For transport and chain work, the carriage of our welding manipulator is lowered until a steel foot under it stands on a block. Please design the plate between foot and carriage.

Measure from the foot's centre, on the middle of the carriage plate's lower edge. That edge is 20 mm wide and has two M10 threads, 58 mm to either side. The foot is 12 mm thick and stands square to the edge. Its top presses up from 16 mm in front of the centre to well behind it. A lug, 30 mm wide, is to be welded under your plate beside the foot, from 6 to 36 mm off centre. The foot is screwed to it.

The column's front face lies 30 mm behind the centre and begins 70 mm to one side; the carriage must pass it freely. Carriage, boom, reel and head weigh about 410 kg, or 4.0 kN. It is a dusty shop. Quantity: 30 a year.

The load should go straight up from the foot into the carriage, through solid steel. Where the 12 mm foot crosses the 20 mm edge, the plate is squeezed with an average of 4000 / (12 x 20) = 17 N/mm². Mild steel S235 is ample and welds well to the lug. The outline is plasma cut from 20 mm plate and the two holes are drilled.

- **Width 50 mm.** The plate reaches 25 mm back from the centre, which leaves 5 mm to the column's front face. Its underside still gives the lug 50 mm to be welded along.
- **Length 165 mm.** This leaves 24.5 mm from each hole's centre to the end.
- **Holes 11 mm, 116 mm apart**, for M10 bolts from below. The nearer bolt's axis is 22 mm from the lug's side, so a socket fits over its head.

The part in FreeCAD (millimetres):

```python
"""Stop foot plate."""

import FreeCAD as App
import Part
from FreeCAD import Vector

CLEAR = {4: 4.5, 5: 5.5, 6: 6.6, 8: 9, 10: 11, 12: 13.5, 16: 17.5}
FOOT_PLATE_T = 20
FOOT_BOLT_X = (-58, 58)


def slab(u, v, r, span):
    """A rectangle with round corners, extruded."""
    low, high = span
    box = Part.makeBox(u, v, high - low, Vector(-u / 2, -v / 2, low))
    corners = [e for e in box.Edges if e.BoundBox.ZLength > (high - low) / 2]
    return box.makeFillet(r, corners)


plate = slab(165, 50, 3, (-FOOT_PLATE_T, 0))
holes = [Part.makeCylinder(CLEAR[10] / 2, FOOT_PLATE_T, Vector(x, 0, -FOOT_PLATE_T)) for x in FOOT_BOLT_X]
plate = plate.cut(holes)

result = plate
Part.show(result)
```
